A safety laser scanner looks out beneath each flank of a mobile robot. This part holds it under the deck, and must keep it in line when the belly tray around it is taken off.

- The scanner's beam has to lie 127 mm below the deck's underside. From its base to the beam is 64 mm.
- Scanner: 80 × 80 mm body, 0.8 kg, with M4 threads in its base at ±28 mm fore and aft and ±20 across, from its centre.
- The deck is 8 mm aluminium and can be tapped where needed.
- The tray lies 97 mm below the deck, with an 84 mm square opening for the scanner.
- Bumps reach 5 g, about 40 N. The beam must not shift noticeably.
- Two in each robot, 40 a year.

The drop comes straight from the beam height: 127 - 64 = 63 mm from deck to scanner base. A hat section folded from 2 mm 5052 gives that in one piece, with four bends and no welding.

It is 72 mm wide and 80 between its legs. At 40 N fore and aft, the two legs sway 40 × 61³ / (24 × 70,000 × 48) = 0.1 mm, which the beam won't notice. The feet turn outward, with their screws 54 mm from the centre, so a driver passes the 80 mm scanner body with the scanner already on.

The scanner's four screws go through the crown from inside the hat, on the bench. The feet have 5.5 mm holes for M4, so the scanner can be squared up before tightening. All of it stays above the tray, which drops away past the scanner. Small enough to tumble, it needs no edge work by hand.

The model, in build123d:

```python
"""Scanner hanger. A flank scanner hangs on it from the deck, and so stays in line when the belly tray comes off; x runs fore and aft, and z points down from the deck's underside."""

import math
from build123d import *

X, Y, Z = Vector(1, 0, 0), Vector(0, 1, 0), Vector(0, 0, 1)
SIDES = (-1, 1)
CUT = Mode.SUBTRACT
CLEARANCE = {3: 3.4, 4: 4.5, 5: 5.5, 6: 6.6, 8: 9}
DECK, DECK_T = 320, 8
UNDER = DECK - DECK_T
SHEET, SHEET_R = 2, 2
SCANNER = (80, 80, 48)
SCANNER_HEAD = (70, 32)
SCANNER_BEAM = SCANNER[2] + SCANNER_HEAD[1] / 2
FLANK_BEAM_Z = 185
HANGER_W, HANGER_H, HANGER_SCREWS = 72, UNDER - FLANK_BEAM_Z - SCANNER_BEAM, [(u, v) for u in (-24, 24) for v in (-54, 54)]
SCANNER_BASE_SCREWS = [(u, v) for v in (20, -20) for u in (-28, 28)]


def frame(origin, z=Z, x=None):
    """A plane through origin that looks along z."""
    z = Vector(z)
    return Plane(Vector(origin), x_dir=x if x is not None else (Y if abs(z.X) > 0.9 else X), z_dir=z)


def at(origin, z=Z, x=None):
    return frame(origin, z, x).location


def rods(points, way, diameter, length, mode=Mode.ADD):
    """Round bosses that start at points and run along way."""
    with Locations(*(at(point, way) for point in points)):
        Cylinder(diameter / 2, length, align=(Align.CENTER, Align.CENTER, Align.MIN), mode=mode)


def holes(points, way, diameter, depth):
    rods(points, way, diameter, depth, CUT)


def on_z(points, z):
    return [(u, v, z) for u, v in points]


def folded(plane, line, length, t=SHEET, r=SHEET_R):
    """A folded sheet whose middle follows line on plane, with inside bend radius r, extruded over length."""
    points = [Vector(p) for p in line]
    ways = [(b - a).normalized() for a, b in zip(points, points[1:])]
    with BuildSketch(plane, mode=Mode.PRIVATE) as section:
        with BuildLine():
            for side in SIDES:
                here = points[0] + Z.cross(ways[0]) * side * t / 2
                for corner, a, b in zip(points[1:], ways, ways[1:]):
                    setback = (r + t / 2) * math.tan(math.radians(a.get_angle(b)) / 2)
                    start, end = corner - a * setback + Z.cross(a) * side * t / 2, corner + b * setback + Z.cross(b) * side * t / 2
                    Line(here, start)
                    TangentArc(start, end, tangent=a)
                    here = end
                Line(here, points[-1] + Z.cross(ways[-1]) * side * t / 2)
            for end, way in ((points[0], ways[0]), (points[-1], ways[-1])):
                Line(end - Z.cross(way) * t / 2, end + Z.cross(way) * t / 2)
        make_face()
    extrude(section.sketch, length, dir=plane.z_dir)


def across(y):
    """The x-z plane at y; extrusions from it run toward -y."""
    return Plane.XZ.offset(-y)


def hat(inside, height, toe, width):
    """A hat section across x, inside wide and height high under its crown; its feet lie on z = 0 and end at toe."""
    mid = SHEET / 2
    side = [(inside / 2 + mid, height + mid), (inside / 2 + mid, mid), (toe, mid)]
    folded(across(width / 2), [(-x, z) for x, z in side[::-1]] + side, width)


with BuildPart() as hanger:
    hat(SCANNER[1], HANGER_H - SHEET, HANGER_SCREWS[-1][1] + 8, HANGER_W)
    holes([(v, u, 0) for u, v in HANGER_SCREWS], Z, CLEARANCE[4] + 1, SHEET)
    holes(on_z(SCANNER_BASE_SCREWS, HANGER_H), -Z, CLEARANCE[4], SHEET)

result = hanger.part
```
